Between a wheel's gear of 44 teeth and a brush roller's gear of 18, both of module 1.5 and 20° pressure angle, a pool cleaner needs an idler whose axis lies 49.5 mm from the first and 30 mm from the second. It runs at 48 rpm on a fixed stub of polypropylene with 30% glass fibre, 8 mm across, and passes 0.1 N m to the roller, in water that carries grit. From the robot's centre plane outward, the roller's flange, 27 mm in radius, has its face at 138.5 mm; the roller's gear ends at 146.5 mm; the wheel's gear lies from 141.1 to 149 mm; and the stub's shoulder is at 149.8 mm. One robot needs one, so 20,000 are made each year.

Both centre distances give the same count: 2 × 49.5 / 1.5 − 44 = 22 teeth, and 2 × 30 / 1.5 − 18 = 22.

The two mating gears are offset along their axes. The idler's 8 mm face, from 139.6 to 147.6 mm, overlaps one by 6.5 mm and the other by 6.9 mm. The tooth force is 0.1 N m / 13.5 mm = 7.4 N, a light load for moulded acetal.

The hub is longer than the teeth, from 138.9 to 149.5 mm. It lies between the roller's flange and the stub's shoulder with 0.4 and 0.3 mm of play, so no clip is needed. Its bore is 8.25 mm, which leaves room for wet running. The two meshes load it with about 15 N, or 0.18 MPa. That is little for acetal without grease, but the stub's glass fibres and the grit can both scour the bore, and how fast is still open. Run the pair in gritty water before the mould is made. If the bore wears too fast, put a smooth stainless sleeve, 8 mm outside, on a slimmer stub; the idler then stays as it is.

Rim and hub have walls of 2.1 to 2.2 mm on a 2.5 mm web. A small pip on the rim takes the gate, away from bore and teeth.

The part in FreeCAD (millimetres):

```python
"""Roller idler. Its hub lies between the support's shoulder and the flange of the roller's end, which keeps it on its stub."""

import math
import FreeCAD as App
import Part
from FreeCAD import Vector

WALL = 2.5
RIB = 2.2
DRAFT = 0.6
LEAD_IN = 0.4
LAND = 7
TUBE_END = 136
IDLER_STUB_D = 8
ROLLER_GEARS_IN = 141
IDLER_IN = 139.6
COARSE = 1.5
BACKLASH = 0.25
FACE = 8
IDLER_TEETH = 22
RUNNING = 0.25
SMALL_PIP_D = 1.8
IDLER_PIP_R = 13.5


def lean(height, angle=DRAFT):
    return abs(height) * math.tan(math.radians(angle))


def polar(r, angle):
    return r * math.cos(math.radians(angle)), r * math.sin(math.radians(angle))


def post(x, y, d, root, tip, angle=DRAFT):
    """A drafted boss or cored hole along z: d across at its tip, wider at its root."""
    return Part.makeCone(d / 2 + lean(tip - root, angle), d / 2, abs(tip - root), Vector(x, y, root), Vector(0, 0, tip - root))


def bore(d, mouth, end, land=LAND):
    """A through seat with a lead-in at each open end. It is true to size over a land, and drafted from there outward."""
    way, middle = math.copysign(1, end - mouth), (mouth + end) / 2
    flare = max(abs(middle - mouth) - LEAD_IN - land, 0)
    wall = [(LEAD_IN + lean(flare), mouth), (lean(flare), mouth + way * LEAD_IN)]
    if flare > 0:
        wall.append((0, middle - way * land))
    wall += [(grow, 2 * middle - z) for grow, z in wall[::-1]]
    points = [Vector(0, 0, mouth), *[Vector(d / 2 + grow, 0, z) for grow, z in wall], Vector(0, 0, end)]
    section = Part.Face(Part.makePolygon(points + points[:1]))
    return section.revolve(Vector(0, 0, 0), Vector(0, 0, 1), 360)


def gear_outline(module, teeth, z=0, tip=1.0, root=1.25, backlash=BACKLASH):
    """Involute teeth at height z, one of them on the x axis."""
    pitch = module * teeth / 2
    base, low, high = pitch * math.cos(math.radians(20)), pitch - root * module, pitch + tip * module

    def involute(r):
        pressure = math.acos(min(base / r, 1))
        return math.tan(pressure) - pressure

    def point(r, k, flank):
        half = math.degrees((math.pi * module - backlash) / (4 * pitch) + involute(pitch) - involute(r))
        return Vector(*polar(r, 360 * k / teeth + flank * half), z)

    start = base if base > low + 0.1 * module else low
    flank, edges = (start, (2 * start + high) / 3, high), []
    for k in range(teeth):
        edges += [Part.Arc(*(point(r, k, -1) for r in flank)).toShape(),
                  Part.makeLine(point(high, k, -1), point(high, k, 1)),
                  Part.Arc(*(point(r, k, 1) for r in flank[::-1])).toShape()]
        gap = [point(start, k, 1), *([point(low, k, 1), point(low, k + 1, -1)] if start > low else []), point(start, k + 1, -1)]
        edges += [Part.makeLine(a, b) for a, b in zip(gap, gap[1:])]
    return Part.Face(Part.Wire(edges))


def root_r(module, teeth):
    return module * (teeth / 2 - 1.25)


def spur(module, teeth, z0, z1, hub_d, web):
    """A moulded gear from z0 to z1: rim, hub, and a web from web to web + WALL."""
    inside = 2 * (root_r(module, teeth) - RIB)
    gear = gear_outline(module, teeth, z0).extrude(Vector(0, 0, z1 - z0))
    for mouth, floor in ((z0, web), (z1, web + WALL)):
        gear = gear.cut(post(0, 0, inside, mouth, floor).cut(post(0, 0, hub_d, floor, mouth)))
    return gear


top, hub, ends = IDLER_IN + FACE, IDLER_STUB_D + 2 * RIB, (ROLLER_GEARS_IN + FACE + 0.5, TUBE_END + WALL + 0.4)
gear = spur(COARSE, IDLER_TEETH, IDLER_IN, top, hub, IDLER_IN + 2.7)
gear = gear.multiFuse([post(0, 0, hub, top, ends[0]), post(0, 0, hub, IDLER_IN, ends[1]), post(IDLER_PIP_R, 0, SMALL_PIP_D, top, ends[0])])
gear = gear.cut(bore(IDLER_STUB_D + RUNNING, *ends))

result = gear.removeSplitter()
Part.show(result)
```
